This sink cools the power stage of a pump drive: 40 W, in air that arrives at up to 50 °C. A switch on it stops the drive at 80 °C, so stay below that. 500 a year.

Datum: the lower rear corner of the upright mounting face; y along the air stream, z up, in mm. On that face sit seven TO-247 transistors (M3 at y 37 to 157, every 20, z 32.5), a 28.5 square rectifier (M4 at y 45, z 59.5), the switch (M3 at y 103 and 127, z 59.5) and a cable clip (M4 at y 179, z 59.5). Two more M4 clips sit on top at y 94 and 164. It stands on a 3 mm tray with M4 screws from below at y 12 and 176, 4 behind the face.

Room: 40 deep behind the face, where the nuts that hold the tray down begin, 100 high, and 200 long. A fan draws air along y.

Straight fins along the air stream are one constant section, so I have it extruded in 6063-T6, then sawn, drilled and tapped.

Ten fins, 28 mm long and 188 mm deep, give 10 × 2 × 28 × 188 = 0.105 m². With fan air at about 15 W/m²K, 40 W lifts the sink by 25 K, to 75 °C in the hottest air. That is close to the switch, so it wants a test.

The fins are 2 mm thick on a 9 mm pitch. Gaps of 7 mm for 28 mm of depth are easy on the die. The base is 8 mm thick: it spreads the heat and leaves 2 mm of metal each side of the M4 threads that enter its edges from below and above. Those are drilled 14 mm deep and tapped 11 mm.

Both rows of holes in the face, at z 32.5 and 59.5, lie midway between two fins. So they go right through the base without cutting a fin, and can be tapped through.

The model, in FreeCAD:

```python
"""Heat sink."""

import FreeCAD as App
import Part
from FreeCAD import Vector

TAP_DRILL = {3: 2.5, 4: 3.3}
SINK_L = 188
SINK_BASE = 8
FINS, FIN_PITCH, FIN_T, FIN_L = 10, 9, 2, 28
SINK_SCREW_Y = (12, SINK_L - 12)
DEVICE_Y, DEVICE_Z = [37 + 20 * k for k in range(7)], FIN_T / 2 + 3.5 * FIN_PITCH  # TO-247 seats
UPPER_Z, BRIDGE_Y, THERMOSTAT_Y, THERMOSTAT_PITCH = FIN_T / 2 + 6.5 * FIN_PITCH, 45, 115, 24
SINK_CLIP_Y, PHASE_CLIP_Y = (94, 164), 179

SINK_TAPS = [(3, y, DEVICE_Z) for y in DEVICE_Y] + [(3, THERMOSTAT_Y + s * THERMOSTAT_PITCH / 2, UPPER_Z) for s in (-1, 1)] + [(4, y, UPPER_Z) for y in (BRIDGE_Y, PHASE_CLIP_Y)]
SINK_THREAD, SINK_DRILL, SINK_H = 11, 14, (FINS - 1) * FIN_PITCH + FIN_T
# mouth and drilling direction
SINK_BLIND_TAPS = [(Vector(-SINK_BASE / 2, y, 0), Vector(0, 0, 1)) for y in SINK_SCREW_Y] + [(Vector(-SINK_BASE / 2, y, SINK_H), Vector(0, 0, -1)) for y in SINK_CLIP_Y]


def long_edges(shape, *xs):
    """Edges along the full length of the sink at the given x."""
    return [
        e for e in shape.Edges
        if abs(e.BoundBox.YLength - SINK_L) < 0.01 and any(abs(e.CenterOfMass.x - x) < 0.01 for x in xs)
    ]


def sink_profile():
    body = Part.makeBox(SINK_BASE + FIN_L, SINK_L, SINK_H, Vector(-SINK_BASE - FIN_L, 0, 0))
    gaps = [
        Part.makeBox(2 * FIN_L, SINK_L, FIN_PITCH - FIN_T, Vector(-SINK_BASE - 2 * FIN_L, 0, FIN_T + k * FIN_PITCH))
        for k in range(FINS - 1)
    ]
    body = body.cut(gaps)
    body = body.makeFillet(1, long_edges(body, -SINK_BASE))
    return body.makeFillet(0.5, long_edges(body, -SINK_BASE - FIN_L, 0))


sink = sink_profile()
for d, y, z in SINK_TAPS:
    sink = sink.cut(Part.makeCylinder(d / 2, SINK_BASE, Vector(0, y, z), Vector(-1, 0, 0)))
for mouth, direction in SINK_BLIND_TAPS:  # M4
    sink = sink.cut(Part.makeCylinder(2, SINK_THREAD, mouth, direction))
    sink = sink.cut(Part.makeCylinder(TAP_DRILL[4] / 2, SINK_DRILL, mouth, direction))

result = sink
Part.show(result)
```
